- Window in the lower front door of a plasma cleaner. Through it the operator reads the lit display of the power generator with the door shut. The rest of the inside should not catch the eye.
- Door: painted 1 mm steel sheet, 654 mm wide, with a cut-out of 480 x 75 mm. The pane goes on the outer face, centred on the cut-out.
- Display: 150 x 50 mm, about 55 mm behind the door's face and level with the middle of the cut-out.
- Load: a fingertip pressing with 20 N in the middle; wiping with a cloth.
- Room temperature is 15 to 35 °C.
- Sixty are needed a year.

Dark tinted acrylic suits a display that makes its own light: the figures show through, while unlit parts behind stay dim. The pane is laser cut from 2 mm sheet, which at 60 a year needs no tool.

It measures 496 x 91 mm and so laps the cut-out by 8 mm all round. That gives about 9100 mm² for glue, ample for a pane of some 0.1 kg, and there are no screw holes to crack from. The corners are rounded to 1 mm.

At 2 mm the pane stands only slightly proud of the door. Across the 75 mm height a 20 N fingertip bends it by about 0.8 mm (0.017 F a² / D, with edges free to tilt).

The model, in build123d:

```python
"""Window pane."""

from build123d import *

WINDOW_W = 496
WINDOW_H = 91
WINDOW_T = 2


def across(axis, level):
    return {"X": Plane.YZ.offset(level), "Y": Plane.XZ.offset(-level), "Z": Plane.XY.offset(level)}[axis]


def prism(sketch, axis, start, end, mode=Mode.ADD):
    extrude(across(axis, min(start, end)) * sketch, amount=abs(end - start), dir=getattr(Axis, axis).direction, mode=mode)


def oblongs(w, h, r=0, *places):
    with BuildSketch() as sketch:
        with Locations(*(places or [(0, 0)])):
            if r:
                RectangleRounded(w, h, r)
            else:
                Rectangle(w, h)
    return sketch.sketch


with BuildPart() as pane:
    prism(oblongs(WINDOW_W, WINDOW_H, 1), "Z", 0, WINDOW_T)

result = pane.part
```
